- Guides the pin that holds and drops a load of 6.25 kg (61 N) under a drone.
- Datum: centre of the load's eye when pushed home; x along the pin, z up. Distances out are from the rack plate's face.
- Rack plate: M3 threads at x = -18 and 4, z = 25.
- Pin: 4.9 mm in diameter, axis 14.5 mm out from the plate. Shut, its tip is at x = 11; open, at -7. Its driven end starts at x = -27.
- Eye: 6 mm thick along the pin, 16 mm in outside diameter, with an 8 mm hole. It enters from below and must sit in line with the pin for loading.
- The load's neck reaches up to z = -14 at most.
- A load that swings or leans must still fall free.
- Rain and dust. 240 a year.

Held on both sides of the eye, the pin can't be tilted in its bore by the load. So the guide is a fork: one block with a slot for the eye and a 5 mm bore across both cheeks. Milling 6061 from solid keeps the two bores in line, since they are drilled as one.

The slot is 7.4 mm wide at the pin, 0.7 mm clear on each side of the eye. It flares at 30 degrees above and below, so a leaning eye has room to tilt and slide out.

Two 3 mm dowels cross the slot 6.7 mm above the pin, one on each side of it. Each lies 9.5 mm from the pin's axis, the eye's radius plus its own. Pushed up against both, the eye is centred on the pin.

The block is 40 × 39 × 24.5 mm. Above z = 15 it thins to a 7 mm flange for the two screws, which saves mass and screw length.

The model, in CadQuery:

```python
"""Release guide. x and y from the load's eye, with y pointing down; z out from the rack plate's face."""

import math
import cadquery as cq

CLEAR = {2.2: 2.6, 3: 3.4, 4: 4.5}  # clearance holes
DOWEL_GRIP = 0.02  # dowel holes are reamed so much under size


def polar(radius, angle):
    return radius * math.cos(math.radians(angle)), radius * math.sin(math.radians(angle))


RACK_T = 3.04
BALL_OFFSET = 16
EYE_D = 16
LATCH_D = 5
GUIDE_X, GUIDE_Z, GUIDE_T, GUIDE_FLANGE = (-26, 14), (-7, 15, 32), 24.5, 7  # x and height from the load's eye; thicknesses from the rack plate's face
GUIDE_THROAT, GUIDE_FLARE, GUIDE_ROOF, GUIDE_ROOF_R = 7.4, 30, 12, 3.2  # the slot flares both ways, so that a leaning eye falls free
GUIDE_AXIS, STOP_DOWEL = BALL_OFFSET - RACK_T / 2, (3, 26)
STOP_DOWELS = [polar((EYE_D + STOP_DOWEL[0]) / 2, a) for a in (45, 135)]  # pushed up between these two, the eye is centred on the pin
GUIDE_SCREWS = [(-18, 25), (4, 25)]


def guide_slot():
    half = [(GUIDE_THROAT / 2 + abs(y) * math.tan(math.radians(GUIDE_FLARE)), y) for y in (-GUIDE_ROOF, 0, GUIDE_ROOF)]
    outline = half + [(-x, y) for x, y in reversed(half)]
    return cq.Sketch().polygon(outline + outline[:1]).vertices("<Y").fillet(GUIDE_ROOF_R).reset()


(x0, x1), (low, step, top) = GUIDE_X, GUIDE_Z
guide = (
    cq.Workplane("XY")
    .center((x0 + x1) / 2, -(low + top) / 2)
    .rect(x1 - x0, top - low)
    .extrude(GUIDE_T)
    .edges("|Z")
    .fillet(2)
    .cut(cq.Workplane("XY").placeSketch(guide_slot()).extrude(GUIDE_T))
    .cut(cq.Workplane("XY", origin=(0, -step - 20, GUIDE_FLANGE)).box(80, 40, GUIDE_T, centered=(True, True, False)))
)
guide = (
    guide.copyWorkplane(cq.Workplane("XY", origin=(0, 0, GUIDE_FLANGE)))
    .pushPoints([(x, -z) for x, z in GUIDE_SCREWS])
    .hole(CLEAR[3])
)

side = cq.Workplane("YZ", origin=(x1, 0, GUIDE_AXIS))
guide = guide.cut(side.circle(LATCH_D / 2).extrude(x0 - x1))
guide = guide.cut(
    side.pushPoints([(-up, out) for out, up in STOP_DOWELS])
    .circle((STOP_DOWEL[0] - DOWEL_GRIP) / 2)
    .extrude(-(STOP_DOWEL[1] + 1))
)

result = guide
```
